We need 5,000 a year of the flat part that joins four motors to the flight electronics of a dry-use micro quadcopter and carries their current, 15 A at the battery lead. From the craft's centre (x right, y forward, mm), the motor axes are at (±42, 29) and (±29.2, −29). Each motor sits in a rubber mount with a groove 10 across and 1.1 wide, between a 15.2 flange and a 12.8 barb. Two-pin motor sockets have 0.3 square pins at 1.25 pitch, centred on (±26.3, 20.1) and (±19.1, −14.0), and face outward 18° forward and 44.5° rearward of sideways. A USB socket has 0.6 pegs at (11.24, 6.15 ± 2.5) and 0.7 x 0.3 legs at (13.94, 6.15 ± 3.6). A rubber band holds the camera in front. M2 screws pass through at (±6.95, 42.8), (0, 32.1) and (0, −11.3). Thrust is 0.4 N per motor; a hard landing puts 10 N on one, and leadless chips must survive it.

Structure and wiring share one outline, so I make it as a circuit board: FR4 with four copper layers, drilled, plated and routed.

Each arm follows its socket's heading and ends in a 10 mm ring for the mount's groove. The ring's outward mouth is 5.7 mm, too narrow for the groove to slip through. At 1.2 mm thick, the board is pinched by the 1.1 mm groove.

A slot of 16 x 2.1 mm in each arm saves 0.3 g over the four. It leaves 9.5 mm of width 23 mm from the motor, so a landing gives 10 x 23 / (9.5 x 1.2² / 6) = 101 MPa. The laminate breaks at some 350 MPa. But with a modulus of some 22,000 MPa its surface stretches by 101 / 22,000 = 0.46%, over four times the 0.1% or so usually allowed at leadless joints. Chips at the arms' roots would probably crack loose, so I place all leadless chips in the body's middle, on either face: within 10 mm of the centreline and from 0 to 20 mm forward of the craft's centre. A landing on one motor turns the whole craft, and at most about half of the moment crosses its middle. Along the centreline, 43 mm of board behind the front screw hole takes 10 x 42 / 2 = 210 N mm, or 210 / (43 x 1.2² / 6) = 20 MPa. Across the 30.8 mm waist it is 10 x 29 / 2 = 145 N mm, or 145 / (30.8 x 1.2² / 6) = 20 MPa. Either way the surface stretches by 0.09%, only just under the limit. But the landing also twists the waist, by up to 10 x 42 / 2 = 210 N mm, which adds 3 x 210 / (30.8 x 1.2²) = 14 MPa of shear. On the slant that makes 20 + 14 = 34 MPa, or 0.15%, which is over the limit, and the side nearest the landing arm takes more than this average. It is about a third of the stretch at the arms' roots, but joints may still crack, so they need a landing test there before the 5,000 are made. The model below leaves out the chips and notes their place.

Socket pins get 0.5 mm holes, since a 0.3 mm square pin measures 0.42 mm corner to corner. The USB pegs get 0.85 mm holes and the legs 1.3 x 0.6 mm slots. The battery lead has 1.4 mm holes, other wires 0.8 mm. Two slots 1.4 mm wide in the nose take the camera's band.

The model, in FreeCAD:

```python
"""Frame board."""

import FreeCAD as App
import Part
from FreeCAD import Vector
import math


class Arm:
    """A right arm: motor axis, heading, and where its parts lie."""

    def __init__(self, x, y, angle, socket_side, shift):
        self.x, self.y, self.angle = x, y, angle
        self.socket_side, self.shift = socket_side, shift


BOARD_T = 1.2  # pinched by the rubber mount's 1.1 groove
FRONT = Arm(42, 29, 18, -1, 0)
REAR = Arm(29.2, -29, -44.5, 1, 0.5)
ARMS = [(FRONT, -1), (FRONT, 1), (REAR, 1), (REAR, -1)]  # with their hand: front left, front right, rear right, rear left
RING_D, MOUTH_W = 10, 5.7
NECK_U, NECK_HALF, ARM_TAPER = -8.3, 6.3, 2
HEAD = [(NECK_U, NECK_HALF, 3), (-3.7, 9.45, 3), (6.8, 6.7, 3.5), (8.1, MOUTH_W / 2, 0.3)]
SLOT_U, SLOT_L, SLOT_W = -16, 16, 2.1
FRONT_ROOTS = (-26.1, 4), (-28.9, 2.5)  # u and radius where each edge of the arm meets the body
REAR_ROOTS = (-27.1, 2), (-27.2, 1)
WAIST = 15.4  # leadless chips keep to x -10 to 10 and y 0 to 20, away from the arms' roots
NOSE = [(1.2, 46.4, 1.5), (3.2, 48.3, 3), (7.3, 48.3, 2.6), (8.4, 45, 1.5), (9.3, 43.9, 1.5), (9.3, 42.2, 1.5)]
FLANK = [(WAIST, 10.5, 5), (WAIST, 1.8, 2), (16.7, -1.1, 3.5)]
TAIL = [(3.4, -16.6, 1.6), (1.5, -14.2, 1)]
WINDOW = [(0, 41.9, 1), (1.2, 43.2, 0.7), (2.6, 43.2, 0.8), (3.2, 38.3, 5), (5.3, 32.5, 0.65), (3.9, 32, 0.65), (1.9, 37.4, 2.6)]
BAND_SLOT_AT, BAND_SLOT_L, BAND_SLOT_W, BAND_SLOT_ANGLE = (9.15, 32.6), 5.5, 1.4, 108  # for the camera's rubber band
MOUNT_D = 2.2  # M2 clearance
TAIL_MOUNT = (0, -11.3)
MOUNTS = [(-6.95, 42.8), (6.95, 42.8), (0, 32.1), TAIL_MOUNT]
WIRE_HOLE_D = 0.8
BATTERY_HOLE_D = 1.4
ROW_Y, ROW_INNER_X, ROW_PITCH = 27.3, 3.9, 2.54
LEFT_ROW = [(-ROW_INNER_X - k * ROW_PITCH, ROW_Y) for k in (3, 2, 1, 0)]
RIGHT_ROW = [(ROW_INNER_X + k * ROW_PITCH, ROW_Y) for k in range(4)]
AUX_HOLES = [(-1.05, ROW_Y), (1.05, ROW_Y)]
RECEIVER_HOLES = [(-13.5, -0.4), (-11.8, -1.1), (-13.2, -2.6), (-11.5, -3.3)]
LINK_HOLES = [(-14.7, 25.3), (-6.1, -11.2)]
BATTERY_HOLES = [(-3.4, -14), (3.4, -14)]
LEAD_U, LEAD_W = -11, 3.5  # motor leads; w runs across an arm toward its socket
SOCKET_U, SOCKET_W = -17.7, 3.6
PIN_PITCH = 1.25
PIN_HOLE_D = 0.5
USB_AT = (12.7, 6.15)
USB_PEG_AT = (-1.46, 2.5)
USB_PEG_HOLE_D = 0.85
USB_LEG_AT = (1.24, 3.5)
USB_LEG_SLOT = (1.3, 0.6)


def on_arm(arm, hand, u, v):
    """The place (x, y) of a point of an arm."""
    c, s = math.cos(math.radians(arm.angle)), math.sin(math.radians(arm.angle))
    return hand * (arm.x + u * c - v * s), arm.y + u * s + v * c


def on_beam(arm, hand, u, w):
    """The same, with w toward the beam that carries the socket."""
    return on_arm(arm, hand, u, w * arm.socket_side)


def both_sides(x, y):
    return [(x, -y), (x, y)]


def heading(arm, hand):
    return arm.angle if hand > 0 else 180 - arm.angle


def arm_corners(arm, roots):
    """A right arm's outline, out along one edge and back along the other."""
    out, back = ([(u, NECK_HALF + (u - NECK_U) * math.tan(math.radians(ARM_TAPER)), r), *HEAD, (0, MOUTH_W / 2, 0)] for u, r in roots)
    return [(*on_arm(arm, 1, u, v), r) for u, v, r in out] + [(*on_arm(arm, 1, u, -v), r) for u, v, r in back[::-1]]


def symmetric_face(right_half):
    """A face from the rounded corners of its right half."""
    corners = right_half + [(-x, y, r) for x, y, r in right_half[::-1] if x]
    points = [Vector(x, y, 0) for x, y, _ in corners]
    bends = []  # start, middle and end of each corner's arc
    for i, (_, _, r) in enumerate(corners):
        corner = points[i]
        if not r:
            bends.append((corner, corner, corner))
            continue
        a = (points[i - 1] - corner).normalize()
        b = (points[(i + 1) % len(points)] - corner).normalize()
        half = a.getAngle(b) / 2
        reach = r / math.tan(half)
        middle = corner + (a + b).normalize() * (r / math.sin(half) - r)
        bends.append((corner + a * reach, middle, corner + b * reach))
    edges = []
    for i, (start, middle, end) in enumerate(bends):
        edges.append(Part.LineSegment(bends[i - 1][2], start).toShape())
        if corners[i][2]:
            edges.append(Part.Arc(start, middle, end).toShape())
    return Part.Face(Part.Wire(edges))


def hole(x, y, diameter):
    return Part.makeCylinder(diameter / 2, BOARD_T, Vector(x, y, 0))


def slot(x, y, length, width, angle=0):
    """A cutter for a round-ended slot of this overall length."""
    r = width / 2
    h = length / 2 - r
    wire = Part.Wire([
        Part.LineSegment(Vector(-h, -r, 0), Vector(h, -r, 0)).toShape(),
        Part.Arc(Vector(h, -r, 0), Vector(h + r, 0, 0), Vector(h, r, 0)).toShape(),
        Part.LineSegment(Vector(h, r, 0), Vector(-h, r, 0)).toShape(),
        Part.Arc(Vector(-h, r, 0), Vector(-h - r, 0, 0), Vector(-h, -r, 0)).toShape(),
    ])
    cutter = Part.Face(wire).extrude(Vector(0, 0, BOARD_T))
    cutter.rotate(Vector(0, 0, 0), Vector(0, 0, 1), angle)
    cutter.translate(Vector(x, y, 0))
    return cutter


def routed_board():
    """The board as the router leaves it: outline, rings, slots and window."""
    outline = symmetric_face(NOSE + arm_corners(FRONT, FRONT_ROOTS) + FLANK + arm_corners(REAR, REAR_ROOTS) + TAIL)
    window = symmetric_face(WINDOW)
    cutters = [window.extrude(Vector(0, 0, BOARD_T))]
    for arm, hand in ARMS:
        x, y = on_arm(arm, hand, 0, 0)
        ring = hole(x, y, RING_D)
        ring.rotate(Vector(x, y, 0), Vector(0, 0, 1), heading(arm, hand))  # the cylinder's seam falls in the mouth
        cutters.append(ring)
        cutters.append(slot(*on_arm(arm, hand, SLOT_U, 0), SLOT_L, SLOT_W, heading(arm, hand)))
    for hand in (-1, 1):
        cutters.append(slot(hand * BAND_SLOT_AT[0], BAND_SLOT_AT[1], BAND_SLOT_L, BAND_SLOT_W, hand * BAND_SLOT_ANGLE))
    return outline.extrude(Vector(0, 0, BOARD_T)).cut(cutters)


board = routed_board()
holes = [hole(x, y, MOUNT_D) for x, y in MOUNTS]
holes += [hole(x, y, WIRE_HOLE_D) for x, y in LEFT_ROW + RIGHT_ROW + AUX_HOLES + RECEIVER_HOLES + LINK_HOLES]
holes += [hole(x, y, BATTERY_HOLE_D) for x, y in BATTERY_HOLES]
for arm, hand in ARMS:
    for side in (-1, 1):
        holes.append(hole(*on_beam(arm, hand, LEAD_U + arm.shift, side * LEAD_W), WIRE_HOLE_D))
        holes.append(hole(*on_beam(arm, hand, SOCKET_U, SOCKET_W + side * PIN_PITCH / 2), PIN_HOLE_D))
for x, y in both_sides(*USB_PEG_AT):
    holes.append(hole(USB_AT[0] + x, USB_AT[1] + y, USB_PEG_HOLE_D))
for x, y in both_sides(*USB_LEG_AT):
    holes.append(slot(USB_AT[0] + x, USB_AT[1] + y, *USB_LEG_SLOT))

result = board.cut(holes)
Part.show(result)
```
